A 29 kg camera head slides 450 mm up and down a steel column, moved by hand a few times a season. Four pieces guide it, two on each side, and this is one of them.

Datum: the rear face of the head's 4 mm back plate, and the free edge of the column's lip. The lip is 3 mm thick, and its front face lies 8 mm behind the plate. From its edge it runs outward. Behind the plate you have 45 mm inboard of the edge and 18 mm outboard, and 40 mm of depth. At the ends of travel the piece lands on a stop right behind the lip, which starts at the edge and is at least 14 mm deep.

A push on the mast puts up to 747 N on the upper two pieces, forward or backward; allow for all of it on one. Landing adds 142 N. The column is welded, so the position must adjust sideways. It is damp, and nobody will grease it. 100 a year.

Dry sliding on stainless steel in damp air suits acetal, which needs no grease and doesn't swell much. At 100 a year it is milled from plate in two set-ups, and a side cutter makes the slot.

The block is 50 wide, 40 high and 20 mm deep. Its slot is 3.8 mm wide for the 3 mm lip, 0.4 mm of play on each face, and takes 15 mm of the lip. Another 0.4 mm is left at the lip's edge.

Behind the lip stands a jaw 8.6 mm thick. With 747 N at its very tip it sees 747 × 15.4 / (40 × 8.6²/6) = 23 MPa, about a third of what acetal yields at. On the lip the pressure is 747/(15 × 40) = 1.2 MPa. The same jaw lands on the stops.

Two 5.5 mm holes, 20 mm apart, pass right through for M5 screws from the front. The back plate needs level slots at these places, so that the block can be shifted to the lip before the screws are tightened. Behind the block both screws end in one steel plate, 20 × 36 × 4 mm with two M5 threads: it can't turn, and it spreads their pull over the acetal.

The part in CadQuery (millimetres):

```python
"""Guide block.

x runs outward from the block's inboard end, which lies 35 mm inboard of the lip's edge; y runs along the column from the block's middle;
z runs backward from the rear face of the back plate.
COLUMN_PLAN, BACK_Y and GUIDE_X are places on the whole robot: x from its middle, y backward from its nose.
"""

import cadquery as cq

SIDES = (1, -1)
CLEAR = {3: 3.4, 4: 4.5, 5: 5.5, 6: 6.6, 8: 9, 10: 11, 12: 13.5}
COLUMN_PLAN = ((155, 1187), (212, 1187), (212, 1222), (160, 1268), (68, 1310))
COLUMN_T = 3
BACK_Y = 1175
BACK_T = 4
GUIDE_X, GUIDE_W, GUIDE_T, GUIDE_H, GUIDE_PLAY, GUIDE_BOLT = 120, 50, 20, 40, 0.4, (16, 10)

LIP_X, LIP_Y = COLUMN_PLAN[0]
BEHIND_Y = BACK_Y + BACK_T
GUIDE_SLOT = (LIP_X - GUIDE_X - GUIDE_PLAY, LIP_Y - BEHIND_Y - GUIDE_PLAY, COLUMN_T + 2 * GUIDE_PLAY)  # floor, near wall, width

slot = (
    cq.Workplane("XY", origin=(GUIDE_SLOT[0], 0, GUIDE_SLOT[1]))
    .box(GUIDE_W - GUIDE_SLOT[0], GUIDE_H, GUIDE_SLOT[2], centered=(False, True, False))
)

guide = (
    cq.Workplane("XY")
    .box(GUIDE_W, GUIDE_H, GUIDE_T, centered=(False, True, False))
    .cut(slot)
    .faces(">Z")
    .workplane(origin=(0, 0, 0))
    .pushPoints([(GUIDE_BOLT[0], s * GUIDE_BOLT[1]) for s in SIDES])
    .hole(CLEAR[5])
)

result = guide
```
